Machined aluminium castings must not be marked by the clamp that holds them, so we need a contact piece for the end of its steel bolt. The bolt's end face is 10.5 mm across. From that face a 5 mm socket goes in 4 mm deep, with a 5.8 mm groove between 2.2 and 3.5 mm. The piece has to stay put upside down, and an operator should be able to change it without tools.

It usually presses with about 300 N, at most 603 N, in coolant. 2,000 a year plus spares; there is no budget for a mould.

TPU of 55 Shore D is softer than aluminium yet firm enough to pass on the force. Without a mould it is turned from rod, in one chucking.

The pad is 10 mm across, so the bolt's face backs all of it, and 4 mm high. Its edge is rounded by 2 mm, so no corner digs in if the casting is not quite level. That leaves a 6 mm flat: 11 MPa at 300 N, but 21 MPa at 603 N, which has to be tested for lasting dents.

A 3.5 mm peg fits the socket without touching its bottom. Its barb is 5.6 mm across, so it squeezes 0.6 mm through the 5 mm socket and opens again in the groove. The peg's end tapers to 4.6 mm to start it by hand.

CAD program (FreeCAD, mm):

```python
"""Soft tip."""

import FreeCAD as App
import Part
from FreeCAD import Vector

TIP_D, TIP_H, TIP_ROUND = 10, 4, 2
SOCKET_D = 5
CATCH_Z = 2.2
PEG_L, PEG_END_D, BARB_D, BARB_LAND = 3.5, 4.6, 5.6, 0.4  # the tip's peg, whose barb springs into the groove in the bolt's socket


tip = Part.makeCylinder(TIP_D / 2, TIP_H, Vector(0, 0, -TIP_H))
tip = tip.makeFillet(TIP_ROUND, [e for e in tip.Edges if abs(e.CenterOfMass.z + TIP_H) < 1e-4])

# barbed peg
peg = Part.makeCylinder(SOCKET_D / 2, CATCH_Z)
land = Part.makeCylinder(BARB_D / 2, BARB_LAND, Vector(0, 0, CATCH_Z))
barb = Part.makeCone(BARB_D / 2, PEG_END_D / 2, PEG_L - CATCH_Z - BARB_LAND, Vector(0, 0, CATCH_Z + BARB_LAND))

result = tip.multiFuse([peg, land, barb]).removeSplitter()
Part.show(result)
```
